We need the fixed axle of a two-wheeled trolley. From its middle, going outward on each side:

- At 66 mm, a link of 5.5 mm wire has its eye round the axle, with an 8.4 mm bore. The eye must turn freely but not wander sideways. When the cart tips, each link pushes backward with 416 N.
- At 125 mm is the frame's upright, a 15.9 mm steel tube with an 8.1 mm hole. The axle is fixed in it for good.
- Then come a spacer with an 8.4 mm bore and a wheel hub with an 8.3 mm bore, centred at 156 mm and carrying 211 N.
- Last is a push-on cap for a plain 8 mm axle. The axle's end must touch the cap's bottom at 173.5 mm, which sets the wheel's float.

It will see rain and grit. Our output is 100,000 carts a year.

The links decide the material. If the uprights only propped the axle, 416 N at 59 mm inside them would bend it with 24.5 Nm. On a 7.94 mm bar, with 49 mm³, that is 500 MPa. Cold-drawn S355 yields at about 520, so it is cold-drawn bar, and welding it into both uprights brings the real stress down.

The bar is plain and 347.1 mm long, so its ends bottom in the caps. A 0.5 mm chamfer leads the caps on.

Small nibs, staked up once the links are fitted, stop the eyes from wandering. There is a pair on each side of each eye, 5.5 mm apart, and they stand 1.2 mm proud, too tall for the 8.4 mm eye to pass. They are at top and bottom, because the links bend the axle fore and aft and stress it least there. The axle is coated with the frame.

The model, in FreeCAD:

```python
"""Axle."""

import FreeCAD as App
import Part
from FreeCAD import Vector

TUBE = 15.875
AXLE = 7.938
HEAVY_WIRE = 5.5
FRAME_Y = 125
AXLE_CHAMFER = 0.5
NIB_H, NIB_L, NIB_T, NIB_DENT = 1.2, 2, 1.2, 0.8  # they keep the links in place
LINK_Y = 66
HUB_W = 34
RECESS_H = 9
SPACER_L = 6
END_FLOAT = 1
CAP_H = 8
CAP_T = 0.4
WHEEL_Y = FRAME_Y + TUBE / 2 + SPACER_L + HUB_W / 2
CAP_Y = WHEEL_Y + RECESS_H + END_FLOAT
AXLE_L = 2 * (CAP_Y + CAP_H - CAP_T)  # it bottoms in the caps, which sets the wheels' end float


def plain_rod(d, length, lead):
    """Along y, with chamfered ends."""
    rod = Part.makeCylinder(d / 2, length, Vector(0, -length / 2, 0), Vector(0, 1, 0))
    rims = [e for e in rod.Edges if isinstance(e.Curve, Part.Circle)]
    return rod.makeChamfer(lead, rims)


d = AXLE
length = AXLE_L
lead = AXLE_CHAMFER
eye_y = LINK_Y

nib_offset = (HEAVY_WIRE + NIB_L) / 2
nib_ys = [eye + side for eye in (-eye_y, eye_y) for side in (-nib_offset, nib_offset)]

dents = [
    Part.makeBox(d, NIB_L, 2 * NIB_DENT, Vector(-d / 2, y - NIB_L / 2, z - NIB_DENT))
    for y in nib_ys
    for z in (-d / 2, d / 2)
]
nibs = [
    Part.makeBox(NIB_T, NIB_L, d + 2 * NIB_H, Vector(-NIB_T / 2, y - NIB_L / 2, -d / 2 - NIB_H))
    for y in nib_ys
]

staked = plain_rod(d, length, lead).cut(Part.makeCompound(dents)).multiFuse(nibs)

result = staked
Part.show(result)
```
